The body joins house pipes, a resin tank and a rotor that switches the flow. Datum: tank axis, z 0 at the tank's top, y to the rear.

- Tank: neck 96.7 mm across from z −9 to 0, O-ring at −4; flange 118 across below −9, clamped to yours.
- Riser: 20.6 across, top at z 10.5, 20 x 3 O-ring at 4. The hub of the tank's top basket, 27.6 across and ending at z 2, holds the ring in from below.
- Rotor: 86 disc, underside at z 48.1, over eight 45° sectors in rings of radius 16–30 and 35–39. A rubber seal with 2.4 spokes lies between them. Four inner sectors are blind.
- Cover: 98.9 plug entering from z 72, O-ring at 65.7, five screws on radius 55.
- Pipes: 28.1 spigots at x ±43, z 30, tips at y 88, stapled at y 102.
- Brine jet: 6 mm spigots at x ±9, z 37, face at y −62; 3.5 mm screws at x −22.5, z 50 and x 22.5, z 24.
- Flow meter, in the outlet at x −43: turbine support 28.2 across, seated at y 82, with a notch on top for a key; sensor 8 wide, clipped over the outlet at y 74.

Water at 8.6 bar, 4 to 49 °C. The tank may be open to drain with the rotor's room at full pressure. 60,000 a year.

So many passages in one piece call for injection moulding, with a core from below and slides front and rear. PP-GF30 stands water and brine and is stiff enough.

With the tank drained, the deck under the rotor carries over 6 kN. It is only 3.5 mm thick, so radial ribs 2.6 wide stiffen it from below. Water enters through two round-ended slots, 4.6 wide; the bridge between them ties the deck to the wall, and the deck is 1 mm thicker there.

Round the cover's O-ring the drum is 2.8 mm thick: 0.86 x 49.7 / 2.8 = 15 MPa. The clamped flange is deep, so I core it with 24 pockets to avoid a lump that would sink.

Lips 3.7 high hold the seal's spokes. They are 1 mm thick, and 1.8 round the inner blind sectors. Ramps lead the O-rings of tank, cover and pipes into their bores. Long-term strength at 49 °C needs a pressure-cycle test.

CAD program (CadQuery, mm):

```python
"""Valve body."""

import math
import cadquery as cq

WALL = 3
DRAFT = 0.6
NECK_R = 53
JOINT_Z = -9
SKIRT_BORE = 97.2
FLANGE_R = 59
FLANGE_T = 7.2
FLANGE_ROOT = 8
FLANGE_POCKETS, POCKET_R, POCKET_H = 24, (52.2, 56.4), 4.2
RISER_D = 20.6
DRUM_R = 52.5
CHAMBER_R = 48
DECK_Z = 40
SEAL_Z = 43.5
LIPS_Z = 47.2
TOP_Z = 72
GLAND_R, GLAND_Z = 49.75, TOP_Z - 4.5  # the cover's O-ring lies under a step that enters the body's bore
PORT_X, PORT_Z, PORT_START, PORT_END, DUCT_D, PORT_D, MOUTH_D, RELIEF_D, MOUTH_Y, PORT_CLIP_Y = 43, 30, 43, 130, 35.5, 36.5, 28.4, 29.9, 82, 102  # the mouth beyond the clip's slots carries the thrust of the pipes' spigots
RING_R = (16, 30)
RIM_RING_R = (35, 39)
SPOKE = 2.4
SEAL_LIP = 1
LAND, RISER_R, BLIND_LIP = SPOKE + 2 * SEAL_LIP, 11.5, 1.8
ENTRY_R, ENTRY_W, ENTRY_ARCS, ENTRY_PAD = 45.5, 4.6, [(-31, -11), (13, 35)], 1  # two slots lead from the inlet into the rotor's chamber; the deck is thicker round them
CELLS = [202.5 - 45 * i for i in range(8)]
OUTLET, TANK_A, TANK_B, RISER = 0, 4, 6, 7  # cells of the port face; the jet's feed lies outside TANK_B, its return outside RISER
SCREW_R = 55
SCREW_ANGLES = range(0, 360, 72)
JET_R, JET_X, JET_Z, PAD_Y, JET_BORE = 37, 9, 37, -62, 6.2
JET_EARS = [(-22.5, 13), (22.5, -13)]
VENTURI = cq.Location(cq.Plane((0, PAD_Y, JET_Z), (1, 0, 0), (0, -1, 0)))
SENSOR_Y = 74
CLIP_T = 2.4


def group(bodies):
    """Several bodies on one workplane, to be joined or cut together."""
    return cq.Workplane("XY").newObject([solid for body in bodies for solid in body.solids().vals()])


def placed(location, body):
    return cq.Workplane(obj=body.val().moved(location))


def about_z(angle, body):
    return body.rotate((0, 0, 0), (0, 0, 1), angle)


def along_y(x=0, z=0):
    return cq.Location(cq.Plane((x, 0, z), (1, 0, 0), (0, 1, 0)))


def inset(z0, z1, draft):
    """How far a drafted wall leans in between two heights."""
    return abs(z1 - z0) * math.tan(math.radians(draft))


def turned(*profile, angle=360):
    """A body of revolution about z, from points of radius and height."""
    return cq.Workplane("XZ").polyline(profile).close().revolve(angle, (0, 0), (0, 1))


def post(d, z0, z1, x=0, y=0, draft=DRAFT):
    """A boss or core pin, d across at z0 and drafted toward z1."""
    return turned((0, z0), (d / 2, z0), (d / 2 - inset(z0, z1, draft), z1), (0, z1)).translate((x, y, 0))


def rib(x0, x1, y0, y1, z0, z1, draft=DRAFT):
    """A block, laid at z0 and drafted toward z1."""
    dx, dy, t = abs(x1 - x0), abs(y1 - y0), inset(z0, z1, draft)
    foot = cq.Plane(((x0 + x1) / 2, (y0 + y1) / 2, z0), (1, 0, 0), (0, -1 if z1 > z0 else 1, 0))
    return cq.Workplane(foot).wedge(dx, abs(z1 - z0), dy, t, t, dx - t, dy - t, centered=(True, False, True))


def cell(index, r0, r1, gap, z0, z1, draft=DRAFT):
    """A sector of the port face, drafted toward z1; gap is the land between two neighbours."""
    t = inset(z0, z1, draft)
    sector = (
        turned((r0, z0), (r1, z0), (r1 - t, z1), (r0 + t, z1), angle=180)
        .intersect(about_z(67.5, rib(-60, 60, gap / 2, 60, z0, z1, draft)))
        .intersect(about_z(112.5, rib(-60, 60, -60, -gap / 2, z0, z1, draft)))
    )
    return about_z(CELLS[index] - 90, sector)


def keyhole(index, r, z0, z1, grow=0):
    """A cell that a neck joins to a round opening at the middle."""
    neck = rib(0, RING_R[0] + 2, -4 - grow, 4 + grow, z0, z1)
    return (
        cell(index, RING_R[0] - grow, RING_R[1] + grow, LAND - 2 * grow, z0, z1)
        .union(about_z(CELLS[index], neck))
        .union(post(2 * (r + grow), z0, z1))
    )


def screw_places():
    return [(SCREW_R * math.cos(math.radians(a)), SCREW_R * math.sin(math.radians(a))) for a in SCREW_ANGLES]


def jet_places():
    return [(s * JET_X, -math.sqrt(JET_R**2 - JET_X**2)) for s in (-1, 1)]


def clip_slots(gap, wide, y, top, bottom):
    return [rib(s * (gap / 2 - 0.3), s * wide / 2, y - CLIP_T / 2 - 0.45, y + CLIP_T / 2 + 0.45, top, bottom, 0.5) for s in (-1, 1)]


def flattened(s, r, flat, z0, z1, drop=0):
    """A port beside the deck: round, but flat on top and toward the middle; drop lowers the top."""
    barrel = about_z(90 + 90 * s, post(2 * r, z0, z1, draft=0.52))
    return barrel.intersect(rib(-s * flat, s * (40 - flat), drop - flat, 40 - flat + drop, z0, z1, 0.52))


def duct(s, d):
    return [placed(along_y(s * PORT_X, PORT_Z), flattened(s, d / 2, 13.5, 0, y)) for y in (-29.5, PORT_START - WALL)]


def port_tube():
    return post(PORT_D - 0.9, PORT_START - WALL, PORT_END, draft=0.52)


def port_bore(s):
    bore = turned(
        (0, PORT_START), (13.4, PORT_START), (13.75, MOUTH_Y), (MOUTH_D / 2, MOUTH_Y), (MOUTH_D / 2, MOUTH_Y + 6), (MOUTH_D / 2 + 0.08, PORT_CLIP_Y - 6),
        (RELIEF_D / 2, PORT_CLIP_Y - 3.5), (RELIEF_D / 2 + 0.3, PORT_END), (0, PORT_END),
    )  # the O-ring passes the clip's slots unsqueezed, then meets a ramp
    bore = bore.union(flattened(s, 13.35, 10.4, PORT_START, -26.5, ENTRY_PAD if s > 0 else 0))
    if s < 0:  # keys the turbine support
        bore = bore.cut(rib(-1.2, 1.2, -15.5, -13, PORT_START, MOUTH_Y + 2.5))
    return placed(along_y(s * PORT_X, PORT_Z), bore)


def entry_slot(start, end, z0, z1):
    """A curved slot with round ends, drafted toward z1."""
    half, t = ENTRY_W / 2, inset(z0, z1, DRAFT)
    arc = turned((ENTRY_R - half, z0), (ENTRY_R + half, z0), (ENTRY_R + half - t, z1), (ENTRY_R - half + t, z1), angle=end - start)
    cap = turned((0, z0), (half, z0), (half - t, z1), (0, z1), angle=180)
    return (
        about_z(start, arc)
        .union(about_z(end, cap.translate((ENTRY_R, 0, 0))))
        .union(about_z(start, about_z(180, cap).translate((ENTRY_R, 0, 0))))
    )


floor, room, flange = 20, post(SKIRT_BORE, JOINT_Z, DECK_Z), JOINT_Z + FLANGE_T
body = (
    turned((0, JOINT_Z), (FLANGE_R, JOINT_Z), (FLANGE_R, flange), (NECK_R, JOINT_Z + FLANGE_ROOT), (DRUM_R + 0.4, PORT_Z), (DRUM_R, TOP_Z), (0, TOP_Z))
    .edges(cq.selectors.NearestToPointSelector((0, 0, flange)))
    .fillet(0.8)
    .edges(cq.selectors.NearestToPointSelector((0, 0, JOINT_Z + FLANGE_ROOT)))
    .fillet(1.1)
)
body = body.union(group([post(10.2, DECK_Z + 2 if a else PORT_Z, TOP_Z, x, y) for a, (x, y) in zip(SCREW_ANGLES, screw_places())]))

# keys the clamp
body = body.union(cq.Workplane("XY", origin=(0, -(NECK_R + 4) / 2, flange)).box(4, NECK_R + 4, 4, centered=(True, True, False)))

# the flange is deep, and cored between ribs
pocket = rib(*POCKET_R, -5.4, 5.4, JOINT_Z, JOINT_Z + POCKET_H, 2)
body = body.cut(group([about_z(360 / FLANGE_POCKETS * i, pocket) for i in range(FLANGE_POCKETS)]))

# pad for the venturi
pads = [(12.5, -JET_X, 0), (12.5, JET_X, 0), *[(8, *ear) for ear in JET_EARS]]
body = body.union(group([placed(VENTURI, post(d, -22, 0, x, y)) for d, x, y in pads]))

for s in (-1, 1):  # inlet on the right, outlet on the left
    body = body.union(group([placed(along_y(s * PORT_X, PORT_Z), port_tube()), *duct(s, PORT_D)]))

# open to the top of the tank, with a ramp for its O-ring
body = body.cut(group([room, post(SKIRT_BORE + 1.4, JOINT_Z, JOINT_Z + 2.5, draft=20)]))

for s in (-1, 1):  # inside the drum their wall is thinner, so that it makes no lump with the skirt
    body = body.union(group(duct(s, DUCT_D)))
    body = body.union(rib(s * (PORT_X - 13.7), s * 60, -29.7, 60, DECK_Z, PORT_Z - 10).intersect(post(2 * CHAMBER_R + 2, 0, DECK_Z)))

body = body.union(group([placed(along_y(x, JET_Z), post(11, -50, y + 4, draft=0)) for x, y in jet_places()]))
body = body.union(group([rib(x - 5.6, x + 5.6, -50, y + 4.1, DECK_Z, JET_Z) for x, y in jet_places()]))
body = body.union(cell(OUTLET, RING_R[0] - 3, RIM_RING_R[1] + 3, LAND - 6, DECK_Z, floor - 3))
body = body.union(group([keyhole(RISER, RISER_R, DECK_Z, floor - 3, 3), post(30.5, DECK_Z, 2)]))

# ribs carry the deck while the tank is open to the drain
deck_rib = rib(13, CHAMBER_R + 1, -1.3, 1.3, DECK_Z, floor + 1)
body = body.union(group([about_z(a, deck_rib) for a in (-90, -45, 0, 45, 90, 135)]))

# locate the flow sensor
body = body.union(group([rib(-PORT_X - 3, -PORT_X + 3, y - 1, y + 1, PORT_Z + 15, PORT_Z + 19.5) for y in (SENSOR_Y - 5.3, SENSOR_Y + 5.3)]))

# the rotor's chamber, and the bore and ramp for the cover's O-ring
body = body.cut(
    turned((0, TOP_Z), (GLAND_R + 0.7, TOP_Z), (GLAND_R + 0.03, TOP_Z - 2), (GLAND_R - 0.04, GLAND_Z - 3.6), (CHAMBER_R + 0.2, GLAND_Z - 3.6),
           (CHAMBER_R - 0.02, SEAL_Z), (0, SEAL_Z))
)

# lips that hold the seal's spokes; thicker round the inner blind cells, one of which lies under the drain all through service
more = BLIND_LIP - SEAL_LIP
lips = [
    keyhole(RISER, RISER_R, SEAL_Z, LIPS_Z, SEAL_LIP),
    cell(OUTLET, RING_R[0] - SEAL_LIP, RIM_RING_R[1] + SEAL_LIP, SPOKE, SEAL_Z, LIPS_Z),
    *[cell(i, RING_R[0] - SEAL_LIP, RING_R[1] + SEAL_LIP, SPOKE, SEAL_Z, LIPS_Z) for i in range(1, 7)],
    *[cell(i, RIM_RING_R[0] - SEAL_LIP, RIM_RING_R[1] + SEAL_LIP, SPOKE, SEAL_Z, LIPS_Z) for i in range(1, 8)],
]
blind = [
    *[cell(i, RING_R[0] + more, RING_R[1] - more, LAND + 2 * more, SEAL_Z, LIPS_Z, -DRAFT) for i in (1, 2, 3, 5)],
    *[cell(i, *RIM_RING_R, LAND, SEAL_Z, LIPS_Z, -DRAFT) for i in range(1, 6)],
]
body = body.union(group(lips)).cut(group(blind))

body = body.cut(group([cell(OUTLET, RING_R[0], RIM_RING_R[1], LAND, LIPS_Z, floor), keyhole(RISER, RISER_R, LIPS_Z, floor)]))
between_ports = rib(14 - PORT_X, PORT_X - 14, -49.5, 49.5, LIPS_Z, DECK_Z)
body = body.cut(group([cell(i, *RING_R, LAND, LIPS_Z, DECK_Z).intersect(between_ports) for i in (TANK_A, TANK_B)]))

# socket for the riser
body = body.cut(
    turned((0, 2), (12.7, 2), (12.7, 5.8), (RISER_D / 2 + 0.2, 5.8), (RISER_D / 2 + 0.1, 14.5), (8.9, 14.5), (8.8, floor + 1), (0, floor + 1))
)

# hard water rises here; the bridge between the slots ties the deck to the wall
body = body.cut(group([entry_slot(start, end, SEAL_Z, PORT_Z + 4) for start, end in ENTRY_ARCS]))

for s in (-1, 1):
    slots = [slot.translate((s * PORT_X, 0, PORT_Z)) for slot in clip_slots(22, 40, PORT_CLIP_Y, 14, -14)]
    body = body.cut(group([port_bore(s), *slots]))
for x, y in jet_places():
    body = body.cut(group([post(3.6, LIPS_Z, JET_Z - 1, x, y), placed(along_y(x, JET_Z), post(JET_BORE, PAD_Y, y + 1))]))
body = body.cut(group([post(4.1, TOP_Z, SEAL_Z + (1 if a else -2.2), x, y) for a, (x, y) in zip(SCREW_ANGLES, screw_places())]))
body = body.cut(group([placed(VENTURI, post(2.9, 0, -16, x, y)) for x, y in JET_EARS]))

result = body
```
